Please design the frame of a 95 g racing quadcopter. It joins four motors, a board stack, a canopy and a battery. Datum: centre of the top face, z up, nose toward -y.

- Motors: axes at (±37.1, ±37.1). Each has four M2 screws from below on a 9 mm circle, lying on the x and y directions. A shaft end with a 3.2 mm clip hangs 1.7 mm below each motor's seat.
- Boards, 21 mm square: M2 screws from below at (±8, ±8).
- Canopy posts, 4 mm across flats: M2 screws from below at (±18, 0) and (0, 18).
- Battery: 19 mm wide, on a 1.5 mm rubber pad glued to the underside, where no screw may stand proud. It hangs on a 10 × 1 mm strap or a rubber band, which runs out between the pad's two bars, over the battery.
- Three 1.2 mm wires run from each motor to the boards.

Each motor pulls up with 2 N. In a crash, 35 N up or down at any motor must leave no bend. Limit 13 g; 2,000 a year.

Crashes size this part. I use 7075-T6 plate, 2.5 mm thick. Arms 3 mm wide run from a 21 mm square centre, with 6 mm blends at their roots. From blend to motor is 36.7 mm, so 35 N gives 35 × 36.7 / 3.125 = 411 MPa, under the yield of about 480.

V-shaped braces 1.5 mm wide tie neighbouring motors together, so that a sideways blow doesn't fall on one arm. Struts 1.6 mm wide carry the post bosses and hold the braces' knots. The area of about 1,550 mm² gives 11 g.

Each motor pad has a 4 mm hole, which clears the clip by 0.4 mm all round. Two windows leave a 5 mm spine for the strap, and a hook in each window takes a rubber band. Board and post holes are countersunk, with the heads 0.1 mm deep. How far the windows weaken the plate needs a load test.

The plate is routed, since webs narrower than its thickness punch badly. Inside corners have at least 1 mm radius for the cutter.

CAD program (CadQuery, mm):

```python
"""Frame. One plate: four arms with lobed motor pads, four V-shaped braces and four struts."""

import math
import cadquery as cq

WHEELBASE = 105
ARM_REACH = WHEELBASE / 2
MOTOR_XY = ARM_REACH * math.cos(math.radians(45))
FRAME_T = 2.5
ARM_W, BRACE_W, STRUT_W = 3, 1.5, 1.6
PLATE = 21
KNOT_AT, KNOT_D = 35.5, 3
BRACE_ANGLE = 6.5
PAD_D, PAD_LOBE_D, PAD_RELIEF_D = 8.4, 4.2, 4
POST_AT, POST_BOSS_D = 18, 4.6  # the 25.5 mm whoop pattern, set diagonally
FRAME_CORNER_R, ARM_ROOT_R = 1, 6
SPINE_W, STRAP_WINDOW, HOOK_W, HOOK_L = 5, (5, 11.6), 2.6, 2.7
SINK_D, SINK_DEPTH = 3.8, 0.1  # the screws over the battery are sunk into the frame
M2_CLEAR = 2.1
MOTOR_PCD = 9  # 4 x M2 on 9 mm, the mounting of 11xx motors
STACK_AT = 8  # M2 on the 16 x 16 nano pattern


def inside_corners(sketch):
    """Select the vertices of a flat sketch at which its edge turns inward."""
    face = sketch.reset().faces().val()
    ends = [(e.positionAt(t), e.tangentAt(t) * (1 - 2 * t)) for e in face.Edges() for t in (0, 1)]

    def hollow(vertex):
        corner = vertex.Center()
        between = sum((way for spot, way in ends if (spot - corner).Length < 1e-4), cq.Vector())
        if between.Length <= 0.05:
            return False
        probe = corner + between.normalized() * 0.05
        return cq.Vertex.makeVertex(*probe.toTuple()).distance(face) > 1e-6

    return sketch.reset().vertices().filter(hollow)


def cross(radius):
    """Four points on the axes."""
    return [(radius, 0), (0, radius), (-radius, 0), (0, -radius)]


motors = [(x, y) for x in (-MOTOR_XY, MOTOR_XY) for y in (-MOTOR_XY, MOTOR_XY)]
motor_screws = [(x + dx, y + dy) for x, y in motors for dx, dy in cross(MOTOR_PCD / 2)]

brace_l = (MOTOR_XY - 2) / math.cos(math.radians(BRACE_ANGLE))
braces = [
    cq.Location((0, 0, 0), (0, 0, 1), turn)
    * cq.Location((KNOT_AT, 0, 0), (0, 0, 1), angle)
    * cq.Location((brace_l / 2, 0, 0))
    for turn in (0, 90, 180, 270)
    for angle in (90 - BRACE_ANGLE, BRACE_ANGLE - 90)
]

plan = (
    cq.Sketch()
    .rect(PLATE, PLATE)
    .rect(WHEELBASE, ARM_W, angle=45)
    .rect(WHEELBASE, ARM_W, angle=-45)
    .clean()
)
plan = inside_corners(plan).fillet(ARM_ROOT_R).reset()

window_x = (SPINE_W + STRAP_WINDOW[0]) / 2
hook_x = SPINE_W / 2 + STRAP_WINDOW[0]
strap_windows = (
    cq.Sketch()
    .push([(-window_x, 0), (window_x, 0)]).rect(*STRAP_WINDOW).reset()
    .push([(-hook_x, 0), (hook_x, 0)]).slot(2 * HOOK_L - HOOK_W, HOOK_W, mode="s").reset()
)

plan = (
    plan
    .rect(2 * KNOT_AT, STRUT_W)
    .rect(2 * KNOT_AT, STRUT_W, angle=90)
    .push(cross(POST_AT)).circle(POST_BOSS_D / 2).reset()
    .push(cross(KNOT_AT)).circle(KNOT_D / 2).reset()
    .push(braces).rect(brace_l, BRACE_W).reset()
    .push(motors).circle(PAD_D / 2).reset()
    .push(motor_screws).circle(PAD_LOBE_D / 2).reset()
    .face(strap_windows, mode="s")
    .clean()
)
plan = inside_corners(plan).fillet(FRAME_CORNER_R).reset()

frame = (
    cq.Workplane("XY")
    .placeSketch(plan)
    .extrude(-FRAME_T)
    .pushPoints(motors)
    .hole(PAD_RELIEF_D)
    .pushPoints(motor_screws)
    .hole(M2_CLEAR)
)

result = (
    frame.faces("<Z")
    .workplane(origin=(0, 0, 0))
    .rarray(2 * STACK_AT, 2 * STACK_AT, 2, 2)
    .cskHole(M2_CLEAR, SINK_D + 2 * SINK_DEPTH, 90)
    .pushPoints(cross(POST_AT))
    .cskHole(M2_CLEAR, SINK_D + 2 * SINK_DEPTH, 90)
)
```
